Each of a drone's four control surfaces is moved by a pushrod, and needs a lever for it to pull on. One design must serve all four.

Datum: the hinge line; x aft, z down.

- The surface has a slot in its underside, 1.7 wide, from x 4.9 to 20.1, reaching up to the hinge line. The underside is 2 to 5 below the hinge line there.
- The rod's clevis has a 1.5 mm pin and a 1.7 mm gap. Its pin belongs at x 8, z 14.5.

A stalled servo pulls or pushes with 77 N along x. The surface swings up to 25° each way. Play at the pin shows up directly as flutter-prone slack, so keep it small. It stands in the airstream and rain. 240 a year.

A flat plate does this job, so I cut it from 1.5 mm phenolic laminate: stiff, light, and free of corrosion against the steel pin. The thickness leaves 0.1 mm a side in both slot and clevis.

The foot fills the slot from x 5 to 20 and is glued in. From there the plate tapers to a 3 mm radius round the pin. At the surface's underside the force acts on a lever of 10 to 12 mm, and the plate is still nearly 15 mm wide, so bending stays under 20 MPa. Pressure at the pin is 77 / (1.5 x 1.5) = 34 MPa.

The laser cuts the outline, but the pin's hole is drilled in a jig to 1.55 mm. The 0.05 mm of play, on a lever of 14.5 mm, lets the surface move by only 0.2°.

The model, in OpenSCAD:

```openscad
// Horn, about the hinge line. x runs aft and y up, so the brief's z, which runs down, is -y here.

$fn = 96;

HORN_PIN = [8, -14.5];
HORN_FOOT = [5, 20];
LINK_T = 1.5;
HORN_BORE = 1.55;

x = HORN_PIN[0];
z = HORN_PIN[1];

module horn() {
    linear_extrude(LINK_T)
        difference() {
            union() {
                polygon([
                    [HORN_FOOT[0], 0],
                    [HORN_FOOT[0], z],
                    [x + 2.2, z - 2],
                    [HORN_FOOT[1], -4.5],
                    [HORN_FOOT[1], 0]
                ]);
                translate(HORN_PIN) circle(r = x - HORN_FOOT[0]);
            }
            translate(HORN_PIN) circle(d = HORN_BORE);
        }
}

horn();
```
